A seam probe stands out sideways from the vertical quill that sets its height. This part carries it there. Quantity: 200 a year.

- At the quill: a split cross hole, 12 mm in diameter, through the quill's full 18 mm.
- At the probe: a knuckle with a 12 mm bore, 16 mm deep. Its mouth is normally 24 mm from the quill's axis, and a set screw holds it. The knuckle's corners reach 13.6 mm from this part's axis.
- Above: the quill's housing, which reaches 22 mm from the quill's axis on the knuckle's side. Its underside is normally 16.5 mm above this part's axis; the quill can rise 9 mm from there.
- The fitter must be able to move the probe at least 10 mm in or out, and turn it to any angle, without changing parts.
- In a crash the stylus pushes with up to 52 N at a point 115 mm off this part's axis and about 120 mm from the quill. The probe leans back past the quill, so this point is farther from the knuckle's mouth: 129 mm. It must not take a set.
- Spatter; clamped and moved at every new job.

Sliding and turning in two 12 mm bores means a plain round bar with no flats or shoulders. Ground stainless tube only needs facing and a 0.5 mm chamfer at each end, and it stays smooth where painted or plated steel would be scored by the clamps.

At 70 mm long it fills the knuckle's 16 mm bore and leaves 21 mm beyond the quill. From the normal setting, the probe can move 21 mm out before the end leaves the quill, or 15 mm in before the knuckle touches it. More than 2 mm in, the knuckle stands under the quill's housing, with 16.5 - 13.6 = 2.9 mm to spare at the worst angle, so the quill must not be raised further than that.

The 7 mm bore removes a third of the metal but only 12% of the bending stiffness. In a crash the moment is greatest at the knuckle's mouth, at most 52 × 129 = 6,700 N mm. On a section modulus of 150 mm³ that is 45 MPa, far below the 240 MPa yield.

CAD program (build123d, mm):

```python
"""Probe arm."""

from build123d import *

PROBE_ARM_D = 12
PROBE_ARM_BORE = 7
PROBE_ARM_L = 70
LOW = (Align.CENTER, Align.CENTER, Align.MIN)


def rounds(part):
    return part.edges().filter_by(GeomType.CIRCLE)


d = PROBE_ARM_D
length = PROBE_ARM_L
edge = 0.5
bore = PROBE_ARM_BORE

with BuildPart() as bar:
    Cylinder(d / 2, length, align=LOW)
    chamfer(rounds(bar), edge)
    if bore:
        Hole(bore / 2)

result = bar.part
```
